A wide strap holds the front of the foot in a walking trainer. This part cushions the foot beneath it.

Datum: on the sole plate, mid-foot line, under the strap; x toward the other foot, z up, f toward the toes, with z and f tipped 5° toward the toes as the strap is.

- Strap: 72 mm wide, 1.5 mm thick. Its mid-line rises from (x, z) = (−55, 55) through (−10, 69), rounded at 60 mm, and falls to (55, 54).
- It crosses the foot obliquely, moving 0.25 mm toward the toes per mm of x.
- The foot tray's inner walls are at x = ±51.5 and up to 38 mm high beside the strap; the part must stay clear of them.
- The strap is riveted to the outer wall. At the inner one it goes round a loop and hooks back on itself, which draws it down.
- It is sewn to the strap's underside.
- Load: strap tension, and a 1.2 kg foot in swing.
- Bare or stockinged feet, sweat; 23 a year.

Foam, 5 mm thick, spreads the strap's pressure over the top of the foot. It is cut from sheet and shaped warm to the strap's curve, so that it lies flat when sewn and doesn't pucker underneath.

Along the strap it is about 72 mm long. Its ends stop some 16 mm from either wall. The inner end needs that much: the strap is fixed at the outer wall, so each millimetre that it is drawn down carries the pad about a millimetre toward the inner one. From a gap of 6 mm, the pad's end would be over that wall after 6 mm, and pinched on the rim after about 12 mm. From 16 mm it stays clear until the strap itself lies on the rim, some 15 mm down.

Across the strap it measures 82 mm against the webbing's 72. Nearly all of the extra lies toward the toes, where the webbing's edge would otherwise press on the foot. Toward the ankle it is only 1 to 2 mm wider.

The outline is skewed like the strap, so this margin stays nearly even from side to side. The corners have an 8 mm radius, which leaves no point to curl up or rub.

The model, in FreeCAD:

```python
"""Forefoot pad. x is the brief's x; y here is the brief's z, and z here is its f, toward the toes."""

import math
import FreeCAD as App
import Part
from FreeCAD import Vector

WEB_T = 1.5
BALL_X = 54.5
FOREFOOT_W = 72
FOREFOOT_SKEW = 0.25
FOREFOOT_ARCH = [(-BALL_X - WEB_T / 2, 55, 20), (-10, 69, 60), (BALL_X + WEB_T / 2, 54, 10)]
PAD_T = 5


def trace(corners, closed):
    """Lines and arcs through corners (u, v) or (u, v, radius): a list of (start, heading, length, turn in radians)."""
    spots, count, bends = [complex(*c[:2]) for c in corners], len(corners), []
    for k, corner in enumerate(corners):
        before, after = spots[k] - spots[k - 1], spots[(k + 1) % count] - spots[k]
        end = not closed and k in (0, count - 1)
        turn = 0 if end else math.atan2((after / before).imag, (after / before).real)
        radius = corner[2] if len(corner) > 2 and abs(turn) > 0.002 else 0
        bends.append((radius, turn, radius * abs(math.tan(turn / 2))))
    steps = []
    for k in range(count if closed else count - 1):
        way = spots[(k + 1) % count] - spots[k]
        radius, turn, cut = bends[(k + 1) % count]
        straight, way = abs(way) - bends[k][2] - cut, way / abs(way)
        assert straight > -1e-6, f"the radii at {corners[k]} and the next corner overlap by {-straight:.2f}"
        if straight > 1e-6:
            steps.append((spots[k] + way * bends[k][2], way, straight, 0))
        if cut > 1e-9:
            steps.append((spots[(k + 1) % count] - way * cut, way, radius * abs(turn), turn))
    return steps


def on_step(step, s, right=0):
    """The point s along one step of a trace, and so far to its right."""
    start, way, length, turn = step
    swing = complex(math.cos(turn * s / length), math.sin(turn * s / length))
    spot = start + (way * (swing - 1) / 1j * length / turn if turn else way * s) - 1j * way * swing * right
    return spot.real, spot.imag


def on_trace(steps, s, right=0):
    for step in steps[:-1]:
        if s <= step[2]:
            return on_step(step, s, right)
        s -= step[2]
    return on_step(steps[-1], s, right)


def trace_edges(steps, right=0):
    spots = [[Vector(*on_step(step, step[2] * f, right), 0) for f in (0, 0.5, 1)] for step in steps]
    return [Part.Arc(a, m, b).toShape() if step[3] else Part.makeLine(a, b) for step, (a, m, b) in zip(steps, spots)]


def inset(corners, by):
    """The corners of the outline that lies so far to the left: inside, if they run counter-clockwise."""
    spots, out = [complex(*c[:2]) for c in corners], []
    for k, corner in enumerate(corners):
        a, b = spots[k] - spots[k - 1], spots[(k + 1) % len(spots)] - spots[k]
        a, b = a / abs(a), b / abs(b)
        spot = spots[k] + 1j * (a + b) * by / (1 + (b / a).real)
        out.append((spot.real, spot.imag, max(corner[2] - math.copysign(1, (b / a).imag) * by, 0.5) if len(corner) > 2 else 0))
    return out


def beside(path, right):
    """The open path that runs so far to the right of another."""
    steps = trace(path, False)
    return [on_trace(steps, 0, right), *inset(path, -right)[1:-1], on_trace(steps, length_of(path), right)]


def toward(a, b, distance):
    way = complex(b[0] - a[0], b[1] - a[1])
    spot = complex(*a[:2]) + way / abs(way) * distance
    return spot.real, spot.imag


def length_of(path):
    return sum(step[2] for step in trace(path, False))


def band(path, inner, outer):
    """The face between two lines beside a path; outer lies to its right."""
    steps, total = trace(path, False), length_of(path)
    start, finish = [Part.makeLine(Vector(*on_trace(steps, s, inner), 0), Vector(*on_trace(steps, s, outer), 0)) for s in (0, total)]
    return Part.Face(Part.Wire(trace_edges(steps, inner) + [finish] + trace_edges(steps, outer)[::-1] + [start]))


def spline(points):
    curve = Part.BSplineCurve()
    curve.interpolate(Points=points, Parameters=[float(k) for k in range(len(points))])
    return curve.toShape()


def wall_along(path, inner, outer, outline):
    """A wall that stands along a path, cut square to its faces to an outline of corners (s along the path, z, radius)."""
    steps, rings = trace(path, False), []
    for t in (inner - 1, outer + 1):
        edges = []
        for step in trace(outline, True):
            count = 3 + round(step[2] / 3)
            flat = [on_step(step, step[2] * k / count) for k in range(count + 1)]
            edges.append(spline([Vector(*on_trace(steps, s, t), z) for s, z in flat]))
        rings.append(Part.Wire(edges))
    return cut_out(band(path, inner, outer), outline, Part.makeLoft(rings, False, True))


def cut_out(plan, outline, knife):
    low, high = min(c[1] for c in outline) - 5, max(c[1] for c in outline) + 5
    block = plan.translated(Vector(0, 0, low)).extrude(Vector(0, 0, high - low))
    pieces = block.generalFuse([knife])[0]
    return min(pieces.Solids, key=lambda part: part.BoundBox.ZLength)


FOREFOOT_PAD_PATH = beside([toward(FOREFOOT_ARCH[0], FOREFOOT_ARCH[1], 19), FOREFOOT_ARCH[1], toward(FOREFOOT_ARCH[2], FOREFOOT_ARCH[1], 19)], (WEB_T + PAD_T) / 2)  # the inner end has room to move toward the wall as the strap is drawn down

end, half = length_of(FOREFOOT_PAD_PATH) - 1, FOREFOOT_W / 2
outer_skew, inner_skew = 40 * FOREFOOT_SKEW, 30 * FOREFOOT_SKEW  # how far the outer end lies toward the ankle, and the inner one toward the toes
pad = wall_along(FOREFOOT_PAD_PATH, -PAD_T / 2, PAD_T / 2, [(1, -half - outer_skew, 8), (end, -half + inner_skew, 8), (end, half + inner_skew + 10, 8), (1, half - outer_skew + 10, 8)])

result = pad
Part.show(result)
```
